- Job: keep a drone's battery door shut. The door latches when pushed closed and opens when a button is pressed.
- Datum: two mounting bosses on the underside of the top cover, whose faces are z = 0; distances aft are from their screws, which stand 6 mm either side of the centreline.
- Door: a lip 2 mm thick slides in over the latch from behind, its underside 0.1 above z = 0. It has a 7.6 mm hole centred 38.25 aft.
- Button opening in the cover: 21 x 7.8 mm, centred 23.4 aft, outer face at z = 7.5.
- A foam seal round the opening wipes the button.
- Worked by thumb at every battery change, in rain and cold.
- Yearly need: 400.

One springy piece can do the work of button, spring and bolt. Acetal suits it, as it bends repeatedly and slides well. The latch is a moulded leaf, 23 mm wide, 47 long and 1.8 thick, held by two screws at its front end.

A 7 mm barb, 2 mm high, stands in the door's hole. Pressing the button by about 1 mm, 20.5 mm from the root at the edge of the 5 mm bosses, drops the barb by just over 2 mm and frees the lip. The strain there is 1.5 x 1.8 x 1 / 20.5² = 0.6 %, and the force about 10 N.

A ramp of 29 degrees runs from the barb to the leaf's tip, so the door's lip pushes it down by itself. The button stands 3 mm proud of the cover, with three grooves for grip. It is hollow underneath, so that it doesn't sink in moulding.

The part in build123d (millimetres):

```python
"""Door latch. y runs aft and z up; the screws stand at y = 134, and the bosses' faces, the brief's z = 0, lie at z = 39.5."""

import math
from functools import cache
from build123d import *

spine_z = 47
latch_screws = [(6, 134), (-6, 134)]
button_y = 157
barb_y = 172
latch_y = 153.5
latch_z = 37.7
latch_l = 47
latch_t = 1.8
barb_d = 7
UP, DOWN = (Align.CENTER, Align.CENTER, Align.MIN), (Align.CENTER, Align.CENTER, Align.MAX)
CUT = Mode.SUBTRACT


def both_sides(half):
    """A whole outline, anticlockwise, from its +x half."""
    return [*half, *[(-x, y) for x, y in reversed(half)]]


def oblong(w, l, x=0, y=0):
    return both_sides([(w / 2, -l / 2), (w / 2, l / 2)]) if not (x or y) else [(x + a, y + b) for a, b in oblong(w, l)]


def octagon(w, h, cut_w, cut_h=None, y=0):
    cut_h = cut_h or cut_w
    return both_sides([(w - cut_w, y - h), (w, y - h + cut_h), (w, y + h - cut_h), (w - cut_w, y + h)])


def inset(outline, by):
    """The outline with its edges moved inward; by is one size, or one for the edge after each corner."""
    by = by if isinstance(by, list) else [by] * len(outline)
    lines = []
    for (ax, ay), (bx, by_), step in zip(outline, outline[1:] + outline[:1], by):
        length = math.hypot(bx - ax, by_ - ay)
        nx, ny = (ay - by_) / length, (bx - ax) / length
        lines.append((nx, ny, nx * ax + ny * ay + step))
    return [((c * e - b * f) / (a * e - b * d), (a * f - c * d) / (a * e - b * d))
            for (a, b, c), (d, e, f) in zip(lines[-1:] + lines[:-1], lines)]


def panel(outline):
    return Face(Wire.make_polygon(outline))


def facets(rings, mode=Mode.ADD):
    """A loft with flat faces through rings of corners."""
    sides = [panel([a, b, d, c]) for low, high in zip(rings, rings[1:])
             for a, b, c, d in zip(low, low[1:] + low[:1], high, high[1:] + high[:1])]
    add(Solid(Shell([panel(rings[0]), *sides, panel(rings[-1])])).fix(), mode=mode)


def tiers(outline, levels, plane=Plane.XY, mode=Mode.ADD):
    """A faceted block: the outline at each (height, inset)."""
    facets([[plane.from_local_coords((x, y, z)) for x, y in inset(outline, by)] for z, by in levels], mode)


def prism(outline, z0, z1, plane=Plane.XY, mode=Mode.ADD):
    extrude(plane.offset(z0) * panel(outline), z1 - z0, dir=plane.z_dir, mode=mode)


def at(points, z):
    return Locations(*[(x, y, z) for x, y in points])


def drill(d, depth):
    Cylinder(d / 2, depth, align=DOWN, mode=CUT)


@cache
def button_room():
    with BuildPart() as room:
        tiers(oblong(17, 3.2, y=button_y), [(latch_z, 0), (spine_z + 1.4, 0.3)])
    return room.part


top = latch_z + latch_t
with BuildPart() as latch:
    with BuildSketch(Plane.XY.offset(latch_z)):
        with Locations((0, latch_y)):
            RectangleRounded(23, latch_l, 3)
    extrude(amount=latch_t)
    tiers(octagon(10.1, 3.1, 1, y=button_y), [(top, 0), (spine_z + 3, 0.2)])
    add(button_room(), mode=CUT)
    for x in (-5, 0, 5):
        prism(oblong(1.2, 7, x, button_y), spine_z + 2.6, spine_z + 3, mode=CUT)
    # the barb; its 29 degree lead-in runs on to the tongue's tip, which dips under the door's lip
    with Locations((0, barb_y, top)):
        Cylinder(barb_d / 2, 2, align=UP)
    tip = latch_y + latch_l / 2
    prism([(tip, latch_z + 0.6), (tip, top + 2.1), (barb_y - 0.9, top + 2.1)], -12, 12, Plane.YZ, CUT)
    with at(latch_screws, top):
        drill(2.5, latch_t)

result = latch.part
```
